Drivers reach the fuses of an outdoor delivery cart through an opening of 182 x 84 mm in its side, and this cover keeps rain out of it. Measured from the opening's middle, M5 studs stand at ±66 mm along and ±49.5 mm up; a foam seal 15 mm wide surrounds the opening, is pressed from 3 to 2 mm against hard spacers on the studs, and pushes back with about 0.05 N/mm². A deck support stands 108 mm to the left of the middle and the nuts of another cover reach up to 58 mm below it; we need 100 a year.

The cover has to press the whole seal while only four studs hold it. Between two studs, 132 mm apart, the foam pushes with 132 x 15 x 0.05 = 99 N. Half the door's height, 57 mm of 3 mm aluminium, bows about 0.3 mm under that, so most of the 1 mm squeeze remains. A 2 mm sheet is 3.4 times as soft, and the foam would lose about half its squeeze there.

So it is a flat 5052 plate of 212 x 114 x 3 mm, which overlaps the opening by 15 mm all round, as the seal does. It needs no bends and no tool: the laser cuts the outline and the four 6 mm holes, which leave the studs 0.5 mm of play all round before coating. The corners have 8 mm radii, and tumbling breaks the edges that a hand meets. Powder coat protects it outdoors.

The model, in build123d:

```python
"""Fuse door, seen from outside with Y up: the opening's middle is at X = 108, Y = 374, and the face on the seal at Z = 0."""

from build123d import *

SIDE_T = 3
DOOR_X, DOOR_Z, DOOR_LAP = (2, 214), (317, 431), 15  # the fuse door
DOOR_STUDS = [(x, z) for x in (DOOR_X[0] + 40, DOOR_X[1] - 40) for z in (DOOR_Z[0] + DOOR_LAP / 2, DOOR_Z[1] - DOOR_LAP / 2)]
CENTRE = [(0, 0)]
STANDING = (Align.CENTER, Align.CENTER, Align.MIN)


def pad(x, y, z, radius, plane=Plane.XY, mode=Mode.ADD):
    with BuildSketch(plane.offset(z[0]), mode=Mode.PRIVATE) as outline:
        with Locations((sum(x) / 2, sum(y) / 2)):
            RectangleRounded(x[1] - x[0], y[1] - y[0], radius)
    extrude(outline.sketch, z[1] - z[0], dir=plane.z_dir, mode=mode)


def boss(d, z, at=CENTRE, plane=Plane.XY, mode=Mode.ADD):
    with Locations(plane.offset(min(z))), Locations(*at):
        Cylinder(d / 2, abs(z[1] - z[0]), align=STANDING, mode=mode)


def holes(d, z, at=CENTRE, plane=Plane.XY):
    boss(d, z, at, plane, Mode.SUBTRACT)


with BuildPart() as door:
    pad(DOOR_X, DOOR_Z, (0, SIDE_T), 8)
    holes(6, (0, SIDE_T), DOOR_STUDS)

result = door.part
```
